Design the part that closes the lower end of a toy servo and carries the idle end of its axis.

Datum: the axis at x = y = 0; the case's rim at z = 0, +z into the case.
- Case: 19.9 × 29.9 mm outside, 17.1 × 27.1 mm inside, centred at y = -5. Posts fill its corners from x = ±5.4, y = 5.4 and -15.4 outward, and have pilot holes for 1.7 mm tapping screws at x = ±7.2, y = 7.2 and -17.2.
- Circuit board: 16.7 × 26.7 × 1 mm, underside at z = 2.25, held down from above.
- Idle shaft: 7 mm journal, 2.5 mm long from the block's face to an 11 mm collar 1.3 mm thick inside.
- The block on that shaft has its face at z = -3.6. It must turn without rubbing on the case.
- Flat cable, 3.7 × 1.2 mm: leaves through a notch in the case at x = 0, y = +10, 4.4 mm wide, from the rim to z = 2.15. It must stand a tug.

Pulling a block off the shaft may take 50 N outward. We make 20,000 a year.

One lid has to be bearing, board support and cable clamp. It is moulded in ABS, which takes the knocks, and parted at its inner face.

The plate is 2.7 mm thick. Outside, a ring 15 mm across and 0.9 mm high reaches the turning block, so only the ring touches it. The bore is 7.14 mm, for 0.14 mm of play, and 2.3 mm long. The collar sits in a recess 1.3 mm deep; at 50 N it bears on about 55 mm², or 0.9 MPa.

Lips 1.2 mm thick locate the lid in the case with 0.08 mm on each side. They are 2.25 mm high, so their tops carry the board, and they stop short of the screw posts.

At the cable's notch a tongue 4 mm wide rises 1.15 mm. That leaves 1.0 mm for the 1.2 mm cable, which is pinched as the screws close. Their heads are sunk 1.5 mm.

The part in build123d (millimetres):

```python
"""Servo bottom. Its lips carry the board, its tongue pinches the cable, and the idler shaft runs in it.

z = 0 is the plate's outer face, so the case's rim is at z = 2.7. SERVO_BOARD_Z, CASE_LOW and CLAMP_Z count from 0.05 below that face.
"""

from build123d import *

X = Vector(1, 0, 0)
Z = Vector(0, 0, 1)
SIDES = (-1, 1)
CELL = 10
MODULE = 2 * CELL
GAP = 0.05  # each face lies this far inside the 10 mm grid of the toy's blocks, so that rows close up
BLOCK = MODULE - 2 * GAP
EDGE_R = 0.5
LEAD_IN = 0.3
MID = CELL / 2
HEAD_LIFT = 0.8  # with two GAPs, the height by which the thrust ring keeps the turning block off the lid
SMALL_CLEAR = 2
SMALL_SINK = 3.5
CASE_L = 30 - 2 * GAP
CASE_WALL = 1.4
LID = 2.7
CASE_Y = -MID
CASE_LOW = GAP + LID
SINK_DEPTH = 1.5
CASE_SCREWS = [(x * 7.2, CASE_Y + y * 12.2) for x in SIDES for y in SIDES]
LIP_T, LIP_PLAY = 1.2, 0.08
SHAFT_PLAY = 0.14
NOSE_R = 5.5
JOURNAL = 7
COLLAR_H, THRUST_D, THRUST_H = 1.3, 15, HEAD_LIFT + 2 * GAP
ROOM = 0.2
SERVO_BOARD_Z = 5
CORE_D = 1.2
CABLE_SLOT = (4.4, 1)  # where the servo's case and bottom pinch its cable


def facing(origin, x_dir, z_dir):
    return Plane(origin, x_dir=x_dir, z_dir=z_dir)


def level(z):
    return Plane.XY.offset(z)


CLAMP_Z = SERVO_BOARD_Z - (CORE_D + CABLE_SLOT[1]) / 2


def case_lid(lip_height):
    """A lid on z = 0 to LID. Outside: sunk screw holes, and a thrust ring round the bearing. Inside: the collar's recess, and lips that locate it in the case."""
    inside_w, inside_l = BLOCK - 2 * (CASE_WALL + LIP_PLAY), CASE_L - 2 * (CASE_WALL + LIP_PLAY)
    with BuildPart() as lid:
        with BuildSketch():
            with Locations((0, CASE_Y)):
                RectangleRounded(BLOCK, CASE_L, EDGE_R)
        extrude(amount=LID)
        chamfer(lid.faces().sort_by(Axis.Z)[0].edges(), LEAD_IN)
        with BuildSketch(level(LID)):
            with Locations((0, CASE_Y)):
                with GridLocations(inside_w - LIP_T, 0, 2, 1):
                    Rectangle(LIP_T, MODULE)
                with GridLocations(8, inside_l - LIP_T, 2, 2):
                    Rectangle(2.4, LIP_T)
        extrude(amount=lip_height)
        with Locations(*[facing((x, y, 0), X, -Z) for x, y in CASE_SCREWS]):
            CounterBoreHole(SMALL_CLEAR / 2, SMALL_SINK / 2, SINK_DEPTH)
        with BuildSketch():
            Circle(THRUST_D / 2)
        extrude(amount=-THRUST_H)
        with Locations((0, 0, LID)):
            CounterBoreHole((JOURNAL + SHAFT_PLAY) / 2, NOSE_R + ROOM, COLLAR_H)
    return lid.part


plate = case_lid(SERVO_BOARD_Z - CASE_LOW)
with BuildPart() as bottom:
    add(plate)
    with BuildSketch(level(LID)):
        with Locations((0, CASE_Y + CASE_L / 2)):
            Rectangle(CABLE_SLOT[0] - 2 * ROOM, CASE_WALL, align=(Align.CENTER, Align.MAX))
    extrude(amount=CLAMP_Z - CASE_LOW)

result = bottom.part
```
